A 3 kg belt-drive motor hangs from this part under a machine's ledge. Seen from the pulley, with the motor's face and shaft axis as datums: the motor has a 69.98 mm pilot, 3 mm high, and four M5 × 12 screws from behind on a 90 mm circle at 45°, reaching 2.8 mm past its face. Its flange is 76 mm square. The ledge is 43.5 mm up, with M6 screws 70 mm apart, one each side of the shaft: the right one 12 mm ahead of the face, the left one 9.5 mm behind, in a 2 mm nut strip below. An M5 screw pulls right, 7.5 mm up and 10.5 mm ahead, to slide the motor at least 10 mm. The belt pulls 176 N left, 12 mm ahead, on a 41.5 mm pulley. The motor's torque peaks at 2.9 N m. Room: 110 mm wide, 95 mm below the ledge. Indoor use; 3,000 yearly.

One ledge screw is ahead of the motor's face and the other behind it, so the plate has a wing bent each way, plus an ear on the right for the tensioning screw. Laser-cut 3 mm DC01 with three bends does this without a die of its own; yellow zinc protects it.

The belt's moment, 176 N × 43.5 mm, and the motor's 2.9 N m add up to 10.6 N m. Together they put 151 N on each ledge screw and about 31 MPa into a 39 mm wide wing. The ear, holding the belt alone, sees about 30 MPa.

The slots are 7.5 mm wide, 19 mm long and open outward. With screws 70 mm apart they allow 13 mm of travel, and over half of each wing stays whole to lie on the brake's die. The left wing clears the flange by 2.5 mm, enough for the nut strip.

The 70.1 mm pilot bore and the M5 threads are machined after bending. The threads engage only 2.8 mm, so tighten them to 2 N m.

The part in build123d (millimetres):

```python
"""Bracket."""

import math
from build123d import *

AXIS_HEIGHT = 39
MOUNT_PCD = 90
LEAD_IN = 0.5
SHEET_T, BEND_R = 3, 2
BRACKET_LEFT, BRACKET_RIGHT, BRACKET_TOP = -49, 40, 41
BRACKET_BORE = 70.1
BRACKET_CORNER, BRACKET_NIP = 8, 1.5
WING_TOP, WING_L, WING_CHAMFER = 43.5, 23, 2  # the two slotted flanges, over the outside
BACK_WING_TO, FRONT_WING_FROM = -10, 0
SLOT_FROM, SLOT_W = 8.5, 7.5  # for the host's M6 screws; the left one comes from above into a nut strip of 2, which slides between wing and motor
SLOT_L = 19  # leaves over half of each wing to lie on the brake's die
RELIEF_W, RELIEF_D = 1, 0.5  # slits beside the wings' bends
SCORE_Y, SCORE_W, SCORE_D = 35.5, 0.2, 0.3  # the line across the face, where the left wing's bend lies on the die; the laser scores it
EAR_FROM, EAR_TO, EAR_L = -25, 14.5, 19
EAR_HOLE_Y, EAR_HOLE_Z = 7.5, 10.5  # M5, for the host's tensioning screw
UP = (Align.CENTER, Align.CENTER, Align.MIN)


def polar(r, degrees):
    return (r * math.cos(math.radians(degrees)), r * math.sin(math.radians(degrees)))


MOUNT_HOLES = [polar(MOUNT_PCD / 2, 45 + 90 * k) for k in range(4)]


def shape(corners, plane=Plane.XY):
    """A sketch through corners (x, y) or (x, y, radius)."""
    with BuildSketch(plane) as sketch:
        Polygon(*[c[:2] for c in corners], align=None)
        for x, y, radius in (c for c in corners if len(c) == 3):
            fillet(sketch.vertices().sort_by_distance((x, y, 0))[0], radius)
    return sketch.sketch


BEND_OUT = BEND_R + SHEET_T
WING_ROOT = WING_TOP - BEND_OUT


def bend_section(plane, root, z, way):
    """The quarter ring of a bend that starts at root along the plane's x, about an axis at height z."""
    with BuildSketch(plane) as ring:
        with Locations((root, z)):
            Circle(BEND_OUT)
            Circle(BEND_R, mode=Mode.SUBTRACT)
            Rectangle(BEND_OUT, BEND_OUT, align=(Align.MIN, Align.MAX if way > 0 else Align.MIN), mode=Mode.INTERSECT)
    return ring.sketch


def wing_outline(inner, outer):
    """A slotted wing from its inner end to its open end: (x, distance from the outside of the plate)."""
    way, c = math.copysign(1, outer - inner), WING_CHAMFER
    slot_end = outer - way * SLOT_L
    return [(outer, BEND_OUT), (outer, SLOT_FROM), (slot_end, SLOT_FROM), (slot_end, SLOT_FROM + SLOT_W), (outer, SLOT_FROM + SLOT_W),
            (outer, WING_L - c), (outer - way * c, WING_L), (inner + way * c, WING_L), (inner, WING_L - c), (inner, BEND_OUT)]


EAR_OUTLINE = [(EAR_FROM, BEND_OUT), (EAR_FROM, EAR_L - WING_CHAMFER), (EAR_FROM + WING_CHAMFER, EAR_L),
               (EAR_TO - WING_CHAMFER, EAR_L), (EAR_TO, EAR_L - WING_CHAMFER), (EAR_TO, BEND_OUT)]
BRACKET_FOOT = [(BRACKET_LEFT, -AXIS_HEIGHT + BRACKET_NIP), (BRACKET_LEFT + BRACKET_NIP, -AXIS_HEIGHT),
                (BRACKET_RIGHT - BRACKET_CORNER, -AXIS_HEIGHT), (BRACKET_RIGHT, -AXIS_HEIGHT + BRACKET_CORNER)]
BRACKET_TONGUE = [(FRONT_WING_FROM, WING_ROOT - RELIEF_D), (FRONT_WING_FROM - RELIEF_W, WING_ROOT - RELIEF_D), (FRONT_WING_FROM - RELIEF_W, BRACKET_TOP),
                  (BACK_WING_TO + RELIEF_W, BRACKET_TOP), (BACK_WING_TO + RELIEF_W, WING_ROOT - RELIEF_D), (BACK_WING_TO, WING_ROOT - RELIEF_D)]

wing_top = Plane.XZ.offset(-WING_TOP)
ear_side = Plane.YZ.offset(BRACKET_RIGHT + BEND_R)
with BuildPart() as bracket:
    plate = [*BRACKET_FOOT, (BRACKET_RIGHT, WING_ROOT), (FRONT_WING_FROM, WING_ROOT), *BRACKET_TONGUE, (BACK_WING_TO, WING_ROOT), (BRACKET_LEFT, WING_ROOT)]
    extrude(shape(plate), SHEET_T, dir=(0, 0, 1))
    # left wing, bent back over the motor
    extrude(bend_section(Plane.YZ.offset(BRACKET_LEFT), WING_ROOT, -BEND_R, -1), BACK_WING_TO - BRACKET_LEFT, dir=(1, 0, 0))
    extrude(shape([(x, SHEET_T - d) for x, d in wing_outline(BACK_WING_TO, BRACKET_LEFT)], wing_top), SHEET_T, dir=(0, -1, 0))
    # right wing, bent forward over the pulley
    extrude(bend_section(Plane.YZ.offset(FRONT_WING_FROM), WING_ROOT, BEND_OUT, 1), BRACKET_RIGHT - FRONT_WING_FROM, dir=(1, 0, 0))
    extrude(shape(wing_outline(FRONT_WING_FROM, BRACKET_RIGHT), wing_top), SHEET_T, dir=(0, -1, 0))
    # tensioning ear
    extrude(bend_section(Plane.XZ.offset(-EAR_FROM), BRACKET_RIGHT, BEND_OUT, 1), EAR_TO - EAR_FROM, dir=(0, 1, 0))
    extrude(shape(EAR_OUTLINE, ear_side), SHEET_T, dir=(1, 0, 0))
    with BuildSketch(ear_side):
        with Locations((EAR_HOLE_Y, EAR_HOLE_Z)):
            Circle(5 / 2)
    extrude(amount=SHEET_T, mode=Mode.SUBTRACT)
    with BuildSketch():
        Circle(BRACKET_BORE / 2)
        with Locations(*MOUNT_HOLES):
            Circle(5 / 2)
    extrude(amount=SHEET_T, mode=Mode.SUBTRACT)
    Cone(BRACKET_BORE / 2 + LEAD_IN, BRACKET_BORE / 2, LEAD_IN, align=UP, mode=Mode.SUBTRACT)  # lead-in for the pilot
    with Locations((BRACKET_LEFT, SCORE_Y, SHEET_T)):
        Box(BACK_WING_TO - BRACKET_LEFT, SCORE_W, SCORE_D, align=(Align.MIN, Align.CENTER, Align.MAX), mode=Mode.SUBTRACT)

result = bracket.part
```
